Each AA cell in a plastic battery tray needs a sprung contact at its end. This one also passes the current to a wire or fuse soldered on outside the tray.
- Datum: outer face of the end wall, and the tray's floor face.
- The wall is 1.5 mm thick near the floor and 1.3 mm at its edge. In line with the cell, the edge has a notch 6.3 mm wide whose bottom is 13.6 mm up.
- A 2.1 mm rivet hole goes through the wall 3.5 mm up.
- The cell's axis is 8.15 mm up. With the cell centred, its end lies 2.65 to 3.3 mm inside the datum face, depending on the make.
- Current 0.35 A; a fuse trips at 1 A.
- Cells are changed by pupils, often roughly.
- 40,000 a year, two in each instrument.

One strip can be rivet tab, hook and spring. I use nickel-plated spring steel, 0.2 mm thick and 6 mm wide, so it drops into the 6.3 mm notch. It is blanked and folded on a multi-slide.

A 12.3 mm leg lies on the outside of the wall, with the 2.1 mm rivet hole in it and free surface above for solder. The strip folds over the edge at 0.8 mm inside radius, which leaves 1.6 mm for the 1.3 mm wall. The notch stops it turning about its one rivet.

Inside, the leaf runs down towards the cell at 14 degrees and touches near the cell's axis. There it bends back by 40 degrees, so the cell meets a rounded crest, not a cut edge.

The crest stands 3.2 mm inside the datum face. That presses on a long cell but would miss the shortest, so the forming tool sets the leaf about 6 degrees further in.

CAD program (CadQuery, mm):

```python
"""Cell terminal. Riveted to the outside of the tray's end wall (y = 0); it folds over the wall, and its leaf springs against the cell."""

from math import copysign, cos, radians, sin
import cadquery as cq

TRAY_H = 14.8
TRAY_NOTCH = 1.2
TERMINAL_T = 0.2
TERMINAL_W = 6
TERMINAL_R = 0.8
TERMINAL_LEG = 12.3
TERMINAL_BENDS = [(TERMINAL_LEG, 180, TERMINAL_R), (0.5, -14, TERMINAL_R), (5.4, 40, TERMINAL_R), (1.2, 0, 0)]  # (straight, angle, inside radius)
FOLD_Z = TRAY_H - TRAY_NOTCH
RIVET_Z = 3.5
RIVET_HOLE = 2.1


def polar(r, angle, centre=(0, 0)):
    return (centre[0] + r * cos(radians(angle)), centre[1] + r * sin(radians(angle)))


def strip(start, heading, bends, t):
    """The section of a bent strip, from its middle line: (straight, angle, inside radius) in turn."""
    middle = [(start, heading)]
    for length, angle, r in bends:
        start = polar(length, heading, start)
        middle.append((start, heading))
        if angle:
            side = copysign(90, angle)
            centre = polar(r + t / 2, heading + side, start)
            for turn in (angle / 2, angle):
                start = polar(r + t / 2, heading + turn - side, centre)
                middle.append((start, heading + turn))
            heading += angle

    left = [polar(t / 2, h + 90, p) for p, h in middle]
    right = [polar(t / 2, h - 90, p) for p, h in reversed(middle)]
    section = cq.Workplane("YZ").moveTo(*left[0])
    for points, end in ((left, right[0]), (right, left[0])):
        # a straight, then an arc by its middle and end
        for i in range(1, len(points) - 1, 3):
            section = section.lineTo(*points[i]).threePointArc(points[i + 1], points[i + 2])
        section = section.lineTo(*points[-1]).lineTo(*end)
    return section.close()


terminal = strip((TERMINAL_T / 2, FOLD_Z - TERMINAL_LEG), 90, TERMINAL_BENDS, TERMINAL_T).extrude(TERMINAL_W / 2, both=True)
rivet_hole = cq.Workplane("XZ", origin=(0, 0, RIVET_Z)).circle(RIVET_HOLE / 2).extrude(-TERMINAL_T)
terminal = terminal.cut(rivet_hole)

result = terminal
```
